- Near the tip of a boom's middle wing, this piece carries one side of a fold cylinder's base pin and of a rocking link's pivot. A matching rail 60 mm away carries the other side.
- Datum: the cylinder pin's centre; x towards the tip, z up, in mm.
- M20 bolts pass at (0, 0) and (608, −52).
- The underside of a 40 mm top tube is at z = 23 at the datum and falls 4.85° towards the tip.
- The top of a 75 mm lower chord is at z = −160 and falls 0.5°.
- The last upright ends at x = −128, and the tip channel's back is at x = 649.
- Load with the cylinder stalled: 20 kN at its pin, 17 kN at the link's.
- 300 a year, outdoors.

Both pins pull within one plane, between two chords that are already there. One flat plate can therefore carry the pins and brace the chords as well. It is 6 mm S355, laser cut and welded in.

The upper edge follows the top tube for 773 mm, from 4 mm beyond the last upright to the tip channel. Two feet, each 50 mm wide, stand on the lower chord. Between the feet the edge rises, and two rounded windows remove more weight. The 20.5 mm holes clear the bolts. The cylinder's share bears 20,000 N / (20 × 6 mm²) = 167 MPa, which S355 accepts without a welded-on boss.

The part in CadQuery (millimetres):

```python
"""Web plate.

x and z count from the middle wing's origin; the cylinder pin's centre, the brief's datum, is at (3380, 48).
"""

from math import acos, atan2, cos, dist, radians, sin, tan
import cadquery as cq

MID_CHORD = (75, 75, 3)
THIN = 6
PLAY = 0.5
MIDDLE_L = 4029
MIDDLE_LOW = (-158, -0.5)
MIDDLE_TOP = (358, -4.85)
MIDDLE_STRUTS = [798 + 808 * k for k in range(4)]
OUTER_BASE = (3380, 48)
ROCKER_PIN = (3988, -4)


def height(line, x):
    return line[0] + x * tan(radians(line[1]))


def run(line, x):
    return x / cos(radians(line[1]))


def heading(a, b):
    return atan2(b[1] - a[1], b[0] - a[0])


def top_of_chord(x):
    return height(MIDDLE_LOW, x) + run(MIDDLE_LOW, MID_CHORD[1])


def outline(*lobes):
    """Drawn tight round lobes (x, z, radius), anticlockwise."""
    runs = []
    for (ax, az, ra), (bx, bz, rb) in zip(lobes, lobes[1:] + lobes[:1]):
        a, b = (ax, az), (bx, bz)
        out = heading(a, b) - acos((ra - rb) / dist(a, b))
        runs.append((
            (ax + ra * cos(out), az + ra * sin(out)),
            (bx + rb * cos(out), bz + rb * sin(out)),
        ))
    sketch = cq.Workplane("XZ").moveTo(*runs[0][0])
    for (_, end), (following, _) in zip(runs, runs[1:] + runs[:1]):
        sketch = sketch.lineTo(*end).tangentArcPoint(following, relative=False)
    return sketch.close()


def under_tubes(x, drop=0):
    return x, height(MIDDLE_TOP, x) - drop


def make_web_plate():
    start = MIDDLE_STRUTS[-1] + 34
    feet = [[(x + d, top_of_chord(x + d)) for d in (-25, 25)] for x in (3486, 3857)]
    corners = [
        under_tubes(MIDDLE_L),
        under_tubes(start),
        under_tubes(start, 50),
        *feet[0],
        (3690, -20),
        *feet[1],
        under_tubes(MIDDLE_L, 48),
    ]
    plate = (
        cq.Workplane("XZ")
        .polyline(corners)
        .close()
        .pushPoints([OUTER_BASE, ROCKER_PIN])
        .circle((20 + PLAY) / 2)
        .extrude(THIN / 2, both=True)
    )
    windows = [
        outline((3445, 10, 22), (3490, -70, 14), (3620, 18, 8)),
        outline((3760, 8, 8), (3855, -80, 12), (3935, -14, 10)),
    ]
    for window in windows:
        plate = plate.cut(window.extrude(THIN, both=True))
    return plate


result = make_web_plate()
```
